Each axle of a small wagon, 20 mm in diameter, passes through a fixed housing that spaces the wheels and joins them to the chassis. Measured from the wagon's centreline, the hubs' inner faces are 227 mm out, with a 3 mm washer and 0.5 mm of play at each end of the housing, and the wheels' centres are 261.5 mm out. The same piece serves front and rear: at the front a 40 × 20 mm tongue is fixed to the middle of its front face and a steering stop stands on its top, at the rear two legs stand on its top. When one front wheel rides on a stone it carries the whole 580 N of that axle. 20,000 a year, for outdoor use.

Length follows from the hubs: 2 × (227 − 0.5 − 3) = 447 mm, with square ends for the washers to bear on.

Square tube gives the tongue and the legs flat faces to be welded to, where round tube would need a notch in each neighbour. At 25 × 25 × 2 the bore is 21 mm, so the axle slides through with 1 mm to spare.

The stone case gives 580 × 0.2615 = 152 Nm at the middle. On about 1,230 mm³ that is some 124 MPa, about half the yield of S235, without counting the axle inside. One plain sawn length therefore serves both ends of the wagon, with no holes to weaken it, and is powder coated after welding.

CAD program (OpenSCAD, mm):

```openscad
// Axle tube.

$fn = 96;

SQUARE = 25;
CHASSIS_TUBE = [SQUARE, SQUARE, 2, 3];  // takes the axle with 1 of play
RIM_W = 66;
HUB_L = RIM_W;
BEARING_LIP = 1.5;
WASHER_T = 3;
END_PLAY = 0.5;
TRACK = 523;
HUB_END = HUB_L / 2 + BEARING_LIP;
AXLE_TUBE_L = TRACK - 2 * (HUB_END + END_PLAY + WASHER_T);

w = CHASSIS_TUBE[0];
h = CHASSIS_TUBE[1];
wall = CHASSIS_TUBE[2];
r = CHASSIS_TUBE[3];

module rounded_rect(size, radius) {
    offset(r = radius)
        square([size[0] - 2 * radius, size[1] - 2 * radius], center = true);
}

module bore() {
    rounded_rect([w - 2 * wall, h - 2 * wall], r - wall);
}

module tube() {
    rotate([90, 0, 90])
        linear_extrude(height = AXLE_TUBE_L, center = true)
            difference() {
                rounded_rect([w, h], r);
                bore();
            }
}

tube();
```
